- Carries everything that turns in a 200 W servo motor at 3,000 rpm.
- Positions are in mm from the mounting face, positive to the rear.
- -30 to -4: output, 14 mm; key 5 x 5 x 20 centred at -17; M5 end thread; square shoulder at -4.
- -3 to 2: lip seal for 17 mm.
- 4.5 to 14.5: bearing, bore 17, located both ways.
- 28 to 74: rotor cores and rings, bore 17, key 5 x 5 x 36.
- 87 to 97: bearing, bore 12, pushed forward by 60 N.
- 99 to 123: passes a 13 mm bore.
- 123.8 to 147.5: brake hub and resolver rotor, bore 8, on one 2 x 2 x 20 key in line with the core's, clamped by an M8 x 1 nut 4 mm high.
- 154.5 to 173.5: pinion, bore 6, set screw at 158.5.
- Loads: 245 N across at -15, 68 N along, 1.91 N m at the output, 1.9 N m from the brake.
- 400 a year.

The loads are light for steel. Bending peaks at the front bearing, 245 x 24.5 = 6.0 N m, or 12 MPa on 17 mm. C45 therefore needs no hardening for strength. The lip seal does need it: it rubs at 2.7 m/s and wants a track of at least 45 HRC, and untreated C45, under 25 HRC, would wear a groove and leak. So the shaft is induction-hardened to at least 45 HRC from -3 to 3, and that track is plunge-ground, which leaves no lead to pump oil past the lip. The shaft is turned, hardened there, then ground between 60° centres so that all seats share one axis.

The order of assembly shapes it. A 21 mm collar stands between front bearing and rotor and stops both. Behind it every diameter steps down, 17, 16, 12, 11.8, 8 and 6 mm, so each piece slides freely to its own seat from the rear. The front bearing comes from the other end, and a circlip in a groove locks it against the collar.

The core seat is 17.03 mm for a shrink fit, the bearing seats are 0.01 mm over size, and the 8 mm seat is 0.02 under, so hub and resolver slide on. A 6.4 mm relief ends the nut's thread. All three keyways lie in one line, so one setting mills them and the resolver's zero follows the magnets. A flat 0.5 mm deep takes the pinion's screw.

The part in CadQuery (millimetres):

```python
"""Motor shaft."""

import math

import cadquery as cq

LEAD = 0.5  # lead-in of the shaft's ends and its thread
PITCH = {2.5: 0.45, 3: 0.5, 4: 0.7, 5: 0.8}
FLANGE_T = 10
HOUSING_L = 80
HOUSING_X = FLANGE_T
SHIELD_X = HOUSING_X + HOUSING_L
PILOT_H = 3
FRONT_BEARING, FRONT_BEARING_X = (17, 35, 10), 4.5  # 6003 with contact seals (2RS)
SHAFT_CLIP = (16.2, 1)  # DIN 471 17
CLIP_PLAY = 0.1
STACK_X = 31
LAMINATIONS = 80
LAMINATION_T = 0.5
STACK_L = LAMINATIONS * LAMINATION_T
RING_T = 3
CORE_BORE = 17
CORE_FIT = 0.03
CORE_KEY = (5, 36)
SHAFT_D, SHAFT_OUT = 14, 30
KEY = (5, 20)
KEY_X = -17
KEY_DEPTH = 3
KEY_FIT = 0.02
STOP_D, STOP_X = 16.2, -4  # the square shoulder that the robot's hub is drawn against
END_THREAD, END_THREAD_L, END_DRILL_L = 5, 12.5, 16  # DIN 332-2 M5
COLLAR_D, SHOULDER_D, NECK_D, HUB_BORE, STUB_D = 21, 16, 11.8, 8, 6
EDGE = 0.3  # chamfer of the collar and the rear shoulder
HUB_KEY = (2, 20)
HUB_KEY_X = 134.5
HUB_KEY_DEPTH = 1.2
NUT_H = 4
RELIEF_D = 6.4
RELIEF_W = 2
FRONT_CENTRE, REAR_CENTRE = 7, 2.5  # 60 degree centre holes
JOURNAL_FIT, SLIDE_FIT, FLAT_DEPTH, FLAT_L = 0.01, 0.02, 0.5, 6
REAR_BEARING = (12, 32, 10)
REAR_BEARING_X = 87
BRAKE_SEAT = 11
BRAKE_X = SHIELD_X + BRAKE_SEAT
BRAKE_BODY_L = 20
BRAKE_GAP = 0.2
ARMATURE_T = 2.8
LINING_T = 1
ARMATURE_X = BRAKE_X + BRAKE_BODY_L + BRAKE_GAP
DISC_X = ARMATURE_X + ARMATURE_T + LINING_T
HUB_FLOAT = 1.2
HUB_L = 7.7
HUB_X = DISC_X - HUB_FLOAT
RESOLVER_X = HUB_X + HUB_L
RESOLVER_L = 16
NUT_X = RESOLVER_X + RESOLVER_L
PINION_X = 154.5
PINION_L = 19
PINION_SCREW_Z = 4
SHAFT_END = PINION_X + PINION_L - 0.5


def turned(outline):
    """A turned solid about Z, from the (diameter, z) corners of its half section."""
    return (
        cq.Workplane("XZ")
        .polyline([(d / 2, z) for d, z in outline])
        .close()
        .revolve(360, (0, 0, 0), (0, 1, 0))
    )


BEARING_END = FRONT_BEARING_X + FRONT_BEARING[2]
REAR_BEARING_END = REAR_BEARING_X + REAR_BEARING[2]
ROTOR_FROM, ROTOR_TO = STACK_X - RING_T, STACK_X + STACK_L + RING_T
CORE_KEY_X = STACK_X + STACK_L / 2
THREAD_END = NUT_X + NUT_H + 1
FRONT_JOURNAL, REAR_JOURNAL = FRONT_BEARING[0] + JOURNAL_FIT, REAR_BEARING[0] + JOURNAL_FIT
# The lip seal's track, z = -3 to 3, is induction-hardened to at least 45 HRC, then plunge-ground without lead
SHAFT_FRONT = [
    (SHAFT_D - 2 * LEAD, -SHAFT_OUT),
    (SHAFT_D, -SHAFT_OUT + LEAD),
    (SHAFT_D, STOP_X),
    (STOP_D, STOP_X),
    (FRONT_JOURNAL, -PILOT_H),
    (FRONT_JOURNAL, BEARING_END),
    (COLLAR_D - 2 * EDGE, BEARING_END),
    (COLLAR_D, BEARING_END + EDGE),
]
SHAFT_REAR = [
    (COLLAR_D, ROTOR_FROM),
    (CORE_BORE + CORE_FIT, ROTOR_FROM),
    (CORE_BORE + CORE_FIT, ROTOR_TO),
    (SHOULDER_D, ROTOR_TO + 1.5),
    (SHOULDER_D, REAR_BEARING_X - EDGE),
    (SHOULDER_D - 2 * EDGE, REAR_BEARING_X),
    (REAR_JOURNAL, REAR_BEARING_X),
    (REAR_JOURNAL, REAR_BEARING_END + 0.5),
    (NECK_D, REAR_BEARING_END + 1.5),
    (NECK_D, HUB_X),
    (HUB_BORE - SLIDE_FIT, HUB_X),
    (HUB_BORE - SLIDE_FIT, NUT_X - 1),
    (HUB_BORE, NUT_X - 1),
    (HUB_BORE, THREAD_END - LEAD),
    (HUB_BORE - 2 * LEAD, THREAD_END),
    (STUB_D - SLIDE_FIT, THREAD_END),
    (STUB_D - SLIDE_FIT, SHAFT_END - LEAD),
    (STUB_D - SLIDE_FIT - 2 * LEAD, SHAFT_END),
]
SHAFT_GROOVES = [
    (SHAFT_CLIP[0], FRONT_BEARING_X - SHAFT_CLIP[1] - CLIP_PLAY, FRONT_BEARING_X),
    (RELIEF_D, NUT_X - 0.5 - RELIEF_W, NUT_X - 0.5),
]
SHAFT_KEYWAYS = [
    (*KEY, KEY_X, SHAFT_D / 2 - KEY_DEPTH),
    (*CORE_KEY, CORE_KEY_X, CORE_BORE / 2 - KEY_DEPTH),
    (*HUB_KEY, HUB_KEY_X, HUB_BORE / 2 - HUB_KEY_DEPTH),
]  # width, length, middle, floor
PINION_SCREW_X = PINION_X + PINION_SCREW_Z


def centre(d, z, way):
    return [(0, z + way * d / 2 / math.tan(math.radians(30))), (d, z)]


shaft = turned(
    [
        *centre(FRONT_CENTRE, -SHAFT_OUT, 1),
        *SHAFT_FRONT,
        *SHAFT_REAR,
        *centre(REAR_CENTRE, SHAFT_END, -1)[::-1],
    ]
)

# The end thread's drill goes further than the thread and leaves its point
drill = END_THREAD - PITCH[END_THREAD]
shaft = shaft.cut(
    turned(
        [
            (0, -SHAFT_OUT),
            (END_THREAD, -SHAFT_OUT),
            (END_THREAD, -SHAFT_OUT + END_THREAD_L),
            (drill, -SHAFT_OUT + END_THREAD_L),
            (drill, -SHAFT_OUT + END_DRILL_L),
            (0, -SHAFT_OUT + END_DRILL_L + 0.3 * drill),
        ]
    )
)

for d, start, end in SHAFT_GROOVES:
    shaft = shaft.cut(turned([(d, start), (d + 6, start), (d + 6, end), (d, end)]))

for width, length, middle, floor in SHAFT_KEYWAYS:
    keyway = (
        cq.Workplane("YZ", origin=(floor, 0, middle))
        .slot2D(length, width - KEY_FIT, 90)
        .extrude(width)
    )
    shaft = shaft.cut(keyway)

flat = (
    cq.Workplane("XY")
    .box(2, STUB_D, FLAT_L, centered=(False, True, True))
    .translate((STUB_D / 2 - FLAT_DEPTH, 0, PINION_SCREW_X))
)
shaft = shaft.cut(flat)

result = shaft
```
